A coloured cap covers the toe of a toy robot's white boot and keeps the robot from pitching on its face. This piece is the half of the right cap toward the other foot.

Positions are from the floor under the leg's middle: x back, y up, z inboard from the seam.

- The boot's toe has its nose at x = -38.8, y = 9, and reaches about 20 mm inboard. Its sole is at y = 5.5. The cap stays on it for life.
- The boot is also split at z = 0 and must still open for repair. A 4.2 mm screw head at (-31, 13) stays within reach.
- A 16 mm roller, 8 mm wide, turns at (-19.5, 8).
- With its arms ahead the robot tips over that roller at about 7 degrees. The cap must touch the floor first, with up to 3.5 N on it.
- Standing level, it clears the floor by 1.4 mm or more, and it rides up on thin mats.
- 200,000 a year.

Catching the robot sets the underside. A skid reaches down to 1.6 mm above the floor, with its front edge 15.1 mm ahead of the roller's axle. It touches at atan(1.6/15.1) = 6 degrees, before the 7 at which the robot tips. Ahead of that edge it slopes up at about 47 degrees, to climb the edge of a mat. It is 6 mm wide on this side of the seam.

The rest is a shell of ABS, 1.2 mm thick, moulded in its own colour and cemented to the boot with a 0.08 mm gap. The cap ends at the boot's own seam, so the boot still opens. A hole a little over 5 mm wide leaves the screw in reach.

The opening for the roller is 17.3 mm across at the seam and 4.5 mm deep, which leaves 0.7 mm round it and 0.5 mm beside it. Above y = 8.6 a band stands 0.3 mm proud. The mould parts along the foot's curve.

The model, in build123d:

```python
"""Right toe cap inner."""

import math
from bisect import bisect
from functools import cache
from itertools import accumulate
from build123d import *

INNER = 1
DRAFT = 1.2
RIB_DRAFT = 1.0
SKIN_DRAFT = 2.0
SHUT_DRAFT = 3.0
TRIM, BOND = 1.2, 0.08  # thickness of the turquoise trim, and its cement line
ABOVE, BELOW = 40, -1  # heights that clear every half shell
WELL_D = 4.8
SPIGOT, WELL_FLOOR = 0.8, 1.5
SEAT = SPIGOT + WELL_FLOOR
FOOT = [(3, -36, 35.3, 20.8, 18, 2.6), (9, -38.8, 37.8, 23.3, 20.3, 2.6), (16, -38.3, 37, 22.2, 19.8, 2.6), (22, -37.2, 35.3, 20.5, 18.8, 2.6),
        (28, -34.3, 31, 17.8, 16.8, 2.5), (33, -28.5, 22, 13.5, 12.6, 2.3), (35.6, -21, 12, 7, 6.6, 2.2), (36.3, -14, 2, 2.6, 2.6, 2.1)]
FOOT_EGG, SOLE_Y = 0.08, 5.5
TOE_CAP = [(-46, 0), (-8.5, 0), (-7.5, 11, 10), (-11.5, 21, 10), (-19, 25, 10), (-31, 22.3, 20), (-46, 22.3)]
HEEL_CAP = [(15, 0), (44, 0), (44, 27.5), (29, 27.5, 8), (18.5, 20, 12), (15.3, 10, 10)]
TOE_BAND_Y, TOE_BAND = 8.6, 0.3  # the toe cap's upright band stands proud of the bevel below it
SKID_Y, SKID_HALF = 1.6, 6
TOE_SKID = [(-34.6, SKID_Y), (-32, SKID_Y), (-30, 5), (-37.8, 5)]
HEEL_SKID = [(34.6, SKID_Y), (37.4, SKID_Y), (39.2, 4.4), (38.6, 8), (34.6, 8)]
BOOT_SCREWS = [(1, 84), (-2.6, 48), (-31, 13), (29.6, 24)]
MODULE = 0.5
PINION_TEETH = 12
IDLER_TEETH = 28
WHEEL_TEETH = 24
WHEEL_D = 20
ROLLER_D = 16
ROLLER_WIDE = 8
WHEEL_AT, ROLLER_AT, WORM_WHEEL_AT = (24.5, WHEEL_D / 2), (-19.5, ROLLER_D / 2), (9, 25.5)
TYRE_ROOM = 0.8
CASE_WALL = 1.4
CASE_INSIDE = 7.6


def tan(degrees):
    return math.tan(math.radians(degrees))


def polar(centre, radius, degrees):
    return centre[0] + radius * math.cos(math.radians(degrees)), centre[1] + radius * math.sin(math.radians(degrees))


def bearing(a, b):
    return math.degrees(math.atan2(b[1] - a[1], b[0] - a[0]))


def even(rows, count):
    """Rows at even steps, on smooth curves through the given ones."""
    steps = [math.hypot(b[0] - a[0], max(abs(v - u) for u, v in zip(a[1:4], b[1:4]))) for a, b in zip(rows, rows[1:])]
    rates = [[(v - u) / h for u, v in zip(a, b)] for a, b, h in zip(rows, rows[1:], steps)]
    inner = [[(p * k + q * h) / (h + k) for p, q in zip(a, b)] for a, b, h, k in zip(rates, rates[1:], steps, steps[1:])]
    slopes = [[2 * r - s for r, s in zip(rates[0], inner[0])], *inner, [2 * r - s for r, s in zip(rates[-1], inner[-1])]]
    out = []
    for i in range(count):
        s, k = i * sum(steps) / (count - 1), 0
        while k < len(steps) - 1 and s > steps[k]:
            s, k = s - steps[k], k + 1
        t, h = s / steps[k], steps[k]
        out.append([(1 + 2 * t) * (1 - t) ** 2 * a + t * (1 - t) ** 2 * h * p + t * t * (3 - 2 * t) * b + t * t * (t - 1) * h * q
                    for a, b, p, q in zip(rows[k], rows[k + 1], slopes[k], slopes[k + 1])])
    return out


def arch(y, x0, x1, depth, fullness, slope, egg, spans=16, fine=600):
    """Evenly spaced points over one half section, and its two directions at the parting. egg widens the toe and squares the heel."""
    middle, half = (x0 + x1) / 2, (x1 - x0) / 2
    lean, curve = min(slope * depth, half / 2), []
    for k in range(fine + 1):
        c, s = math.cos(k * math.pi / fine), math.sin(k * math.pi / fine)
        n = fullness + 12 * egg * (c > 0)
        r = (abs(c) ** n + abs(s) ** n) ** (-1 / n)
        curve.append(Vector(middle + (half - lean * r * s) * r * c, y, depth * r * s * (1 - egg * r * c)))
    run = [0, *accumulate((b - a).length for a, b in zip(curve, curve[1:]))]
    spots = [(bisect(run, s := run[-1] * k / spans) - 1, s) for k in range(1, spans)]
    points = [curve[0], *(curve[i] + (curve[i + 1] - curve[i]) * ((s - run[i]) / (run[i + 1] - run[i])) for i, s in spots), curve[-1]]
    return points, [Vector(-lean, 0, way * depth).normalized() for way in (1, -1)]


def body(rows, side, inset=0.0, egg=0.0):
    """One half of a sculpted body, lofted through its rows and a little past the parting. inset moves its skin in, or out if negative."""
    count = min(2 * len(rows), 18)
    rows = even([(*r[:3], r[3 + side], r[5]) for r in rows], count)
    near = [(max(k - 1, 0), min(k + 1, count - 1)) for k in range(count)]
    steep = [min(math.hypot(1, max(abs(rows[b][i] - rows[a][i]) for i in (1, 2)) / (rows[b][0] - rows[a][0])), 4) for a, b in near]
    arches = [arch(*row, tan(SKIN_DRAFT) * s, egg) for row, s in zip(rows, steep)]
    wires = []
    for k, (a, b) in enumerate(near):
        points, ways = arches[k]
        tangents = [ways[0], *(q - p for p, q in zip(points, points[2:])), ways[1]]
        points = [p - (v - u).cross(t).normalized() * inset for p, u, v, t in zip(points, arches[a][0], arches[b][0], tangents)]
        if k in (0, count - 1):
            level = sum(p.Y for p in points) / len(points)
            points = [Vector(p.X, level, p.Z) for p in points]
        ways = [ways[0] * (points[1] - points[0]).length, ways[1] * (points[-1] - points[-2]).length]
        points = [points[0] - ways[0], *points, points[-1] + ways[1]]
        top = Edge.make_spline(points, ways, parameters=list(range(len(points))), scale=False)
        wires.append(Wire([top, Edge.make_line(points[-1], points[0])]))
    return Solid.make_loft(wires)


def box(x0, x1, y0, y1, radius=0):
    return [(x0, y0, radius), (x1, y0, radius), (x1, y1, radius), (x0, y1, radius)]


def outline(corners, inset=0.0, z=0.0):
    """The closed line through the corners, moved in by inset."""
    points, turns = [Vector(c[0], c[1], z) for c in corners], []
    for k, corner in enumerate(corners):
        a, b = (points[k] - points[k - 1]).normalized(), (points[(k + 1) % len(points)] - points[k]).normalized()
        angle, inward = math.atan2(a.cross(b).Z, a.dot(b)), Vector(0, 0, 1).cross(a + b).normalized()
        tip = points[k] + inward * (inset / math.cos(angle / 2))
        if len(corner) > 2 and corner[2]:
            radius = max(corner[2] - math.copysign(1, angle) * inset, 0.1)
            leg, rise = radius * abs(math.tan(angle / 2)), math.copysign(radius / math.cos(angle / 2) - radius, angle)
            turns.append([tip - a * leg, tip + inward * rise, tip + b * leg])
        else:
            turns.append([tip])
    edges = []
    for turn, following in zip(turns, [*turns[1:], turns[0]]):
        edges += [Edge.make_three_point_arc(*turn)] if len(turn) > 1 else []
        edges.append(Edge.make_line(turn[-1], following[0]))
    return Wire(edges)


def prism(corners, z0=BELOW, z1=ABOVE, inset=0.0, draft=DRAFT, true_at=None):
    """An outline raised from z0 to z1. It narrows upward by draft, and has its size at true_at (the parting, or z0 above it)."""
    true_at = max(z0, 0) if true_at is None else true_at
    return Solid.make_loft([outline(corners, inset + (z - true_at) * tan(draft), z) for z in (z0, z1)], ruled=True)


def cone(at, d, z0, z1=ABOVE, draft=-RIB_DRAFT):
    """A round boss or hole of diameter d at z0. It narrows upward by draft."""
    plane = Plane((*at, z0))
    return Solid.make_cone(d / 2, d / 2 - (z1 - z0) * tan(draft), z1 - z0, plane) if draft else Solid.make_cylinder(d / 2, z1 - z0, plane)


def wells(places, seat=SEAT):
    """Counterbores that the screws' heads lie in."""
    return [cone(at, WELL_D, seat) for at in places]


def foot(side, inset):
    return body(FOOT, side, inset, FOOT_EGG) & prism(box(-60, 60, SOLE_Y, 60), -12, 30, inset)


def sole_notches():
    """Openings for the roller and for the wheel in its gear case."""
    roller = cone(ROLLER_AT, ROLLER_D + 1.4, BELOW, ROLLER_WIDE / 2 + 0.5, SHUT_DRAFT)
    return [roller, prism(box(IDLER_AT[0] - 6.5, WHEEL_AT[0] + WHEEL_D / 2 + TYRE_ROOM, 0, SOLE_Y + 3.5), BELOW, CASE_INSIDE + CASE_WALL + 0.2, draft=SHUT_DRAFT)]


def heel_notch():
    """The heel screw's well, opened to the cap's edge."""
    radius = WELL_D / 2 + 0.05
    return Pos(*BOOT_SCREWS[3]) * Rot(0, 0, 35) * prism(box(-radius, radius, -radius, 8, radius - 0.1), SEAT, draft=-RIB_DRAFT)


@cache
def foot_cap(side, toe):
    with BuildPart() as part:
        add(foot(side, -BOND - TRIM))
        add(prism(TOE_CAP if toe else HEEL_CAP, 0, 28, draft=RIB_DRAFT), mode=Mode.INTERSECT)
        if toe:
            add(foot(side, -BOND - TRIM - TOE_BAND) & prism([(x, max(y, TOE_BAND_Y), *rest) for x, y, *rest in [TOE_CAP[0], (-7.7, 0), *TOE_CAP[3:]]], 0, 28, 0.05, RIB_DRAFT))
        add(prism(TOE_SKID if toe else HEEL_SKID, 0, SKID_HALF, draft=SKIN_DRAFT))
        add(foot(side, -BOND), mode=Mode.SUBTRACT)
        add(sole_notches(), mode=Mode.SUBTRACT)
        if side == INNER:
            add(wells([BOOT_SCREWS[2]]) if toe else heel_notch(), mode=Mode.SUBTRACT)
    return part.part


def apart(a, b):
    return MODULE * (a + b) / 2


def idler_place():
    near, far, span = apart(PINION_TEETH, IDLER_TEETH), apart(IDLER_TEETH, WHEEL_TEETH), math.dist(WORM_WHEEL_AT, WHEEL_AT)
    return polar(WORM_WHEEL_AT, near, bearing(WORM_WHEEL_AT, WHEEL_AT) - math.degrees(math.acos((near ** 2 + span ** 2 - far ** 2) / (2 * near * span))))


IDLER_AT = idler_place()

result = foot_cap(INNER, True)
```
